- Drives a gripper's wedge up and down with air at up to 8 bar, and lets magnetic switches outside the cylinder sense its place.
- Datum: centre of the cylinder's lower end, piston at the bottom.
- Cylinder: 49 × 36 mm, corners 15, roof at z 20.4; stroke 14.8, ending on solid stops. A boss 16 across hangs 2.3 from the roof. Air comes in below through the cover, and above through an undercut in the wall from z 18.9 up, which the piston's seal must not reach.
- Bottom cover: a land 2.4 wide at z 0, starting 0.6 inside the cylinder's wall; in the middle a recess 23.5 across and 3.3 deep.
- Rod: 11.94 across, end at z 3.1, with an 8 mm square socket 3.1 deep. A low-head M6 screw from below (head 10 across, 4 high) clamps it at 8 N m. From that depth the socket's floor sinks toward the screw as a 118° cone, 7.8 across. A 6 × 1 O-ring round the screw, squeezed 18% between screw, piston and cone, keeps air out of the hollow rod.
- Switches: at x ±3 behind either long wall.
- 4,000 a year; greased.

Height is scarce: 20.4 less the stroke leaves 5.6. The rim takes 5 and a low crown the other 0.6. The crown meets the roof at the top, and the rim meets the cover's land at the bottom.

I mill it from 7075 and anodise it. The outline stays 0.25 clear of the wall. A groove 2.6 wide takes a stock 40 × 2 O-ring, stretched 6% round the oblong, so no special seal is needed. At the top of the stroke the groove ends at z 18.6, 0.3 below the undercut.

- A hub 22 across, 3 deep, sinks the screw's head and drops into the cover's recess.
- A well 17 across clears the boss. In it a 7.94 square spigot locates the rod, and its end squeezes the screw's O-ring.
- Four pockets hold 5 × 3 magnets near the long edges, in line with the switches on both sides.
- The square fit has play, and an oblong piston must not twist. Two blind holes underneath, 36 apart, let a pin plate hold it while the screw is tightened.

The part in CadQuery (millimetres):

```python
"""Piston. Origin: middle of the rim's underside.

NOTCH_Z, ROOF_Z, ROD_Z and PISTON_Z are heights above the housing's base, which lies 5.6 below the cylinder's lower end, with the piston at the top.
"""

import math
import cadquery as cq

SIDES = (1, -1)
LEAD_IN = 0.3
NOTCH_Z = 5.6
JAW_STROKE = 10
WEDGE_ANGLE = 34
WEDGE_RATIO = math.tan(math.radians(WEDGE_ANGLE))
PISTON_STROKE = JAW_STROKE / WEDGE_RATIO
BORE_LENGTH, BORE_WIDTH, BORE_R, ROOF_Z = 49, 36, 15, 26
BOSS_D = 16
PISTON_GAP, PISTON_RIM = 0.25, 5
PISTON_Z = NOTCH_Z + PISTON_STROKE
CROWN_LENGTH, CROWN_WIDTH, CROWN_R, CROWN_HEIGHT = 30, 19, 5, ROOF_Z - PISTON_Z - PISTON_RIM
HUB_D, HUB_HEIGHT, HEAD_BORE, HEAD_BORE_DEPTH, WELL_D = 22, 3, 10.5, 4, BOSS_D + 1
PISTON_HOLE = 6.4
PISTON_GLAND = 1.7
PISTON_GROOVE = 2.6
CLOCK_X, CLOCK_D, CLOCK_DEPTH = 18, 4, 2.5  # two pins of the assembly fixture hold the piston square to the cylinder while its screw is tightened
SOCKET = 8
SOCKET_R = 1.5
SPIGOT_HEIGHT = 2.5
SPIGOT_PLAY = 0.06
SPIGOT = SOCKET - SPIGOT_PLAY
ROD_Z = ROOF_Z - SPIGOT_HEIGHT
MAGNET_Y = 12.7
MAGNET_T = 3
MAGNET_POCKET = 5.2
C_SLOT_X = 3


def oblong(offset=0):
    """Length, width and corner radius of the cylinder's outline, grown by offset."""
    return BORE_LENGTH + 2 * offset, BORE_WIDTH + 2 * offset, BORE_R + offset


def rounded(length, width, r, height, z=0):
    """A block with rounded upright edges, standing at height z."""
    return (
        cq.Workplane("XY", origin=(0, 0, z))
        .rect(length, width)
        .extrude(height)
        .edges("|Z")
        .fillet(r)
    )


def seat(d, depth):
    """A flat-bottomed seat with a lead-in, open downwards."""
    return (
        cq.Workplane("XZ")
        .polyline([(0, 0), (0, depth), (d / 2, depth), (d / 2, LEAD_IN), (d / 2 + LEAD_IN, 0)])
        .close()
        .revolve(360, (0, 0, 0), (0, 1, 0))
    )


def spigot():
    """A square pilot with a lead-in."""
    return rounded(SPIGOT, SPIGOT, SOCKET_R, SPIGOT_HEIGHT).faces(">Z").edges().chamfer(LEAD_IN)


piston = rounded(*oblong(-PISTON_GAP), PISTON_RIM).faces("<Z or >Z").edges().chamfer(LEAD_IN)
groove_z = (PISTON_RIM - PISTON_GROOVE) / 2
groove = rounded(*oblong(), PISTON_GROOVE, groove_z).cut(
    rounded(*oblong(-PISTON_GLAND), PISTON_GROOVE, groove_z)
)
piston = piston.cut(groove)

# The crown is the opening stop; the hub takes the screw's head
piston = piston.union(rounded(CROWN_LENGTH, CROWN_WIDTH, CROWN_R, CROWN_HEIGHT, PISTON_RIM))
piston = piston.union(cq.Workplane("XY").circle(HUB_D / 2).extrude(-HUB_HEIGHT))

# Well for the housing's boss, spigot for the rod
well_z = ROD_Z - PISTON_Z
well = cq.Workplane("XY", origin=(0, 0, well_z)).circle(WELL_D / 2).extrude(SPIGOT_HEIGHT)
piston = piston.cut(well).union(spigot().translate((0, 0, well_z)))
piston = (
    piston.faces("<Z")
    .workplane()
    .cboreHole(PISTON_HOLE, HEAD_BORE, HEAD_BORE_DEPTH)
    .copyWorkplane(cq.Workplane("XY", origin=(0, 0, PISTON_RIM)))
    .rarray(2 * C_SLOT_X, 2 * MAGNET_Y, 2, 2)
    .hole(MAGNET_POCKET, MAGNET_T)
)

# Blind holes for the assembly fixture
for end in SIDES:
    piston = piston.cut(seat(CLOCK_D, CLOCK_DEPTH).translate((end * CLOCK_X, 0, 0)))

result = piston
```
